This plate closes the lower end of a drum manipulator's balance cylinder and passes the cylinder's pull to its mounting eye.

Take the cylinder's axis and the plate's upper face as datum.
- Above: a flat round head, 210 mm across, with a 19.9 mm spigot, 6 mm long, on the axis. The plate must centre it.
- Four M12 tie rods on a 176 mm square hold head, barrel and plate together, with nuts below.
- Below: an upright eye plate, 25 mm thick and 165 mm long, is welded on across the axis, parallel to two of the plate's sides.

Air at 9 bar pulls the rods up against the eye with 26.5 kN. The load rises and falls with every drum. On one side a rib stands 150 mm from the axis. The plate is painted with its eye. We build 40 a year.

The tie rods pull at the corners and the eye holds the middle, so this plate works in bending.

Each side of the eye carries 13.25 kN at 88 - 12.5 = 75.5 mm from the eye's face: 1.0 kN m. A plate 215 mm wide and 15 mm thick has 215 x 15²/6 = 8,060 mm³, so the pull alone gives 124 MPa. S355 carries that and welds well to the eye. At 10 mm thickness it would be 279 MPa, too much for a load that repeats.

The 215 mm square just covers the 210 mm head and leaves metal round the four 13.5 mm rod holes. Corners are rounded to 18 mm.

Everything is laser-cut in one setting. Only the central 20 mm hole is then reamed, because it alone locates the head. It is plugged for painting: a coat of 0.06 mm on its wall would take 0.12 mm, and the spigot has only 0.1 mm of play.

The part in FreeCAD (millimetres):

```python
"""Cylinder foot plate. Its lower face, which takes the eye, is on z = 0; its upper face, the brief's datum, is on z = 15."""

import FreeCAD as App
import Part
from FreeCAD import Vector

SIDES = (-1, 1)
CLEAR = {4: 4.5, 5: 5.5, 6: 6.6, 8: 9, 10: 11, 12: 13.5, 16: 17.5, 20: 22}  # ISO 273, medium
FOOT_PLATE_BORE = 20
END_PLATE_W = 215
END_PLATE_T = 15
TIE_PITCH = 176


def corners_of(width, height):
    return [(i * width / 2, j * height / 2) for i in SIDES for j in SIDES]


def through(plate, diameter, *spots):
    """Holes right through the part that is being built."""
    holes = [
        Part.makeCylinder(diameter / 2, END_PLATE_T + 2, Vector(x, y, -1))
        for x, y in spots or [(0, 0)]
    ]
    return plate.cut(holes)


def cylinder_end_plate():
    plate = Part.makeBox(
        END_PLATE_W, END_PLATE_W, END_PLATE_T, Vector(-END_PLATE_W / 2, -END_PLATE_W / 2, 0)
    )
    uprights = [e for e in plate.Edges if e.BoundBox.ZLength > END_PLATE_T / 2]
    plate = plate.makeFillet(18, uprights)
    return through(plate, CLEAR[12], *corners_of(TIE_PITCH, TIE_PITCH))


result = through(cylinder_end_plate(), FOOT_PLATE_BORE)
Part.show(result)
```
